Air must be drawn through a condenser, not round it, by a fan mounted behind. This part joins the two and carries the 0.5 kg fan. All positions are from the centre of the fin pack, which is 300 mm wide, 180 high and 30 deep.

Plates at x = ±150 already close its sides. Their rear flanges turn outward in a plane 60 mm behind the centre, with ST4.2 tapping screws, driven from the front, at x = ±162, heights ±95. A lip on the tray below closes the underside. The tray's top is 111 mm below the centre, and the cabinet allows 145 mm above it.

The fan is 120 mm square and 38 deep, with a 116 mm bore and M4 screws on a 105 mm square; it is fitted from behind. Air is warm and dusty, sometimes damp. The need is 1000 a year.

Two sides of the air box are still open, the back and the top, so one sheet with two bends can close both. I use 1 mm galvanised steel, laser cut and left bare; it stands damp air without a coating step.

The rear wall lies against the side plates' flanges, 45 mm behind the fins. That space lets the round fan draw from the whole rectangular coil. The roof runs forward to the fins' front face, 0.5 mm above them. It is 299 mm wide, so it drops between the side plates.

The wall is 340 mm wide and has an ear at each upper corner, because the top screws at +95 lie beside and above the roof. A foot 26 mm deep turns back at the bottom and is welded to the tray.

The fan's opening matches its 116 mm bore. Four 5.4 mm holes take clinched M4 nuts, so the fan can be changed from behind without holding anything in front.

The part in build123d (millimetres):

```python
"""Shroud. The origin is on the rear wall's front face, 60 mm behind the centre of the fin pack; y runs back and z up."""

from build123d import *

T = 1
LIP = 20
BASE_Z = 83
BASE_T = 2
PILOT = 3.2
GRILLE_Z = 196
BACK_Y = 460
NUT_H = 8
EVAP_Z = 650
FIN_H = 180
EVAP_FIN = (60, 3, 140)
COND_FIN = (30, 3, 100)
EVAP_L, COND_L = (pitch * count for _, pitch, count in (EVAP_FIN, COND_FIN))
EVAP_OFF = 26
COND_OFF = 60
BRACKET_SCREW = (12, 95)
EVAP_AT, COND_AT = (0, BACK_Y - NUT_H - EVAP_OFF, EVAP_Z), ((EVAP_L - COND_L) / 2, 40, GRILLE_Z)
EVAP_SCREWS, COND_SCREWS = ([(at[0] + i * (length / 2 + BRACKET_SCREW[0]), at[2] + j * BRACKET_SCREW[1]) for i in (-1, 1) for j in (-1, 1)]
                            for at, length in ((EVAP_AT, EVAP_L), (COND_AT, COND_L)))
TRAY_Z = BASE_Z + BASE_T
AXIAL_SCREWS = [(x, z) for x in (-52.5, 52.5) for z in (-52.5, 52.5)]
CUT = Mode.SUBTRACT


def front(y=0):
    return Plane.XZ.offset(-y)


def side(x=0):
    return Plane.YZ.offset(x)


def block(xs, ys, zs, mode=Mode.ADD):
    with Locations(tuple(sum(span) / 2 for span in (xs, ys, zs))):
        Box(*(abs(b - a) for a, b in (xs, ys, zs)), mode=mode)


def drill(plane, points, d, reach=6):
    with Locations(plane), Locations(*points):
        Cylinder(d / 2, 2 * reach, mode=CUT)


def folded(plane, points, start, end, t=T):
    """Bent sheet: the points run round its outside, and it reaches from start to end along the plane's axis."""
    (a, b), (c, d), (e, f) = points[:3]
    with BuildPart() as part:
        with BuildSketch(plane(start)) as section:
            with BuildLine():
                Polyline(*(points if (c - a) * (f - d) > (d - b) * (e - c) else points[::-1]))
                offset(amount=t, side=Side.LEFT, kind=Kind.INTERSECTION)
            make_face()
            for radius in (2 * t, t):
                fillet([section.vertices().sort_by_distance((*corner, 0))[0] for corner in points[1:-1]], radius)
        extrude(amount=end - start, dir=plane(1).origin)
    return part.part


half, foot, roof = COND_L / 2 + LIP, TRAY_Z - GRILLE_Z, FIN_H / 2 + 0.5 + T
with BuildPart() as part:
    add(folded(side, [(0, 0), (0, foot), (26, foot)], -half, half))
    add(folded(side, [(T, 0), (T, roof), (-COND_OFF - COND_FIN[0] / 2, roof)], 0.5 - COND_L / 2, COND_L / 2 - 0.5))
    block((-half, half), (0, T), (0, roof - 4 * T))
    for s in (-1, 1):
        block((s * (COND_L / 2 + 2), s * half), (0, T), (0, BRACKET_SCREW[1] + 10))
    drill(front(), [(0, 0)], 116)
    drill(front(), AXIAL_SCREWS, 5.4)  # clinch nuts M4
    drill(front(), [(x - COND_AT[0], z - GRILLE_Z) for x, z in COND_SCREWS], PILOT)

result = part.part
```
